The tilt reducer on the side of a robot's wrist is open at its outer end, and its grease must be kept in and dust out. The reducer shows a flat flange, 166 mm across, with twelve holes for M6 screws on a 151 mm circle that go on into the housing behind. These screws alone fasten the reducer to that housing, which tilts with the tool, and they carry up to 560 N m. From that flange a 130 mm spigot rises 10 mm, with parts turning inside it up to the same height. An O-ring lies in the flange at the foot of the spigot. The closure swings with the wrist near cartons, so it should be light and smooth. One per robot, 800 a year.

A round lid that centres on the spigot and seals on a flat face is a lathe job, and at 800 a year bar stock avoids a pattern. It is 6061-T6.

The rim is 166 x 6, matching the reducer's flange, and shares its twelve M6 screws, so no extra fixings are needed. If all twelve held the cap, taking it off would part the housing from the motor's brake, and the housing could swing down with the tool and its load. So every second hole is 11 mm wide: the 10 mm head of its screw sits on the reducer's flange, flush with the rim, and the cap lifts off over it. At 16 kN each, which class 12.9 allows, and a friction of 0.1, these six hold 6 x 16 kN x 0.1 x 75.5 mm = 725 N m, more than the 560 N m. All twelve are M6 x 35; the sunk ones go in before the cap, and reach 19 mm into the housing's 20 mm of thread. The service manual has to say that only the six raised screws come out for the cap, and that housing and tool must be propped before the sunk ones are loosened. The 130 mm bore fits the spigot, and the rim's face squeezes the O-ring at its foot.

The bore is 18 deep, which leaves 8 mm over the turning parts for grease. Above the rim the crown is 136 mm across, with a 3 mm wall and a 4 mm end. That keeps it 2.5 mm clear of the 10 mm screw heads. The holes are drilled in a jig. The outside is painted black, with the seat and the rim under the screw heads masked, so that the joint stays metal to metal and the screws keep their tension.

The model, in CadQuery:

```python
"""J5 cap."""

import cadquery as cq

CLEARANCE_D = 6.6  # ISO 273
COUNTERBORE_D = 11
LEAD_IN = 0.5
SEAT_PLAY = 0.015

J5_PILOT_D = 130
J5_CASE_D = 166
FLANGE_THICKNESS = 6
RIM_D = 136
LENGTH = 22
BORE_DEPTH = 18
BOLT_CIRCLE_D = 151

case_r = J5_CASE_D / 2
rim_r = RIM_D / 2
bore_r = (J5_PILOT_D + SEAT_PLAY) / 2

casting = (
    cq.Workplane("XZ")
    .polyline([
        (case_r - LEAD_IN, 0),
        (case_r, LEAD_IN),
        (case_r, FLANGE_THICKNESS - LEAD_IN),
        (case_r - LEAD_IN, FLANGE_THICKNESS),
        (rim_r, FLANGE_THICKNESS),
        (rim_r, LENGTH - LEAD_IN),
        (rim_r - LEAD_IN, LENGTH),
        (0, LENGTH),
        (0, BORE_DEPTH),
        (bore_r, BORE_DEPTH),
        (bore_r, LEAD_IN),
        (bore_r + LEAD_IN, 0),
    ])
    .close()
    .revolve(360, (0, 0), (0, 1))
)


def holes(d, first):
    """Six holes through the flange, on the bolt circle."""
    return (
        cq.Workplane("XY", origin=(0, 0, -1))
        .polarArray(BOLT_CIRCLE_D / 2, first, 360, 6)
        .circle(d / 2)
        .extrude(FLANGE_THICKNESS + 2)
    )


# Every second hole passes over a screw's head, so that six screws still hold the reducer when the cap is off
result = casting.cut(holes(CLEARANCE_D, 15)).cut(holes(COUNTERBORE_D, 45))
```
